The carrier's battery pack weighs 550 kg and stands on four supports across the hull floor. Design that support, one piece for all four places: 160 a year.

The floor is 5 mm steel plate. The pack is 600 mm wide. At each end it has a foot 12 mm thick, reaching 40 mm beyond its body, with M12 screw holes 22 mm out from the body. Across the hull these lie 60 and 240 mm either side of the centre. Only the two end supports take screws, which go in from above. Nothing below the floor may be touched.

Posts along the hull's walls leave 624 mm between them. Water must be able to pass the supports on its way to the drains. In a hard bump the pack's weight trebles, which puts 4 kN on each support. On the steepest grade the pack pulls 2.8 kN along the hull.

A 5 mm floor is too thin to hold M12 threads, so the support has to bring its own. I saw it from 60 x 15 mm flat bar in S355, which can be welded to the floor.

With 15 mm of thickness, a 25 mm screw through the 12 mm foot gets 13 mm of thread and still ends 2 mm short of the floor. The 60 mm width, centred on the screw line, lies under the whole foot and 8 mm of the pack's body.

The length is 600 mm, the same as the pack. That leaves 12 mm at each end beside the posts, and more elsewhere, for water to run past.

Four tapped holes lie at 60 and 240 mm either side of the middle. The inner supports don't need them, but one piece then fits every place.

CAD program (FreeCAD, mm):

```python
"""Battery rail."""

import FreeCAD as App
import Part
from FreeCAD import Vector

PACK_RAIL = (60, 15)
PACK = (1440, 600, 360)
PACK_SCREW_Y = (-240, -60, 60, 240)


def holes(shape, d, z0, z1, at=((0, 0),)):
    return shape.cut([Part.makeCylinder(d / 2, z1 - z0, Vector(x, y, z0)) for x, y in at])


def slab(length, width, z0, z1):
    return Part.makeBox(length, width, z1 - z0, Vector(-length / 2, -width / 2, z0))


rail = slab(PACK_RAIL[0], PACK[1], 0, PACK_RAIL[1])
rail = holes(rail, 12, 0, PACK_RAIL[1], [(0, y) for y in PACK_SCREW_Y])

result = rail
Part.show(result)
```
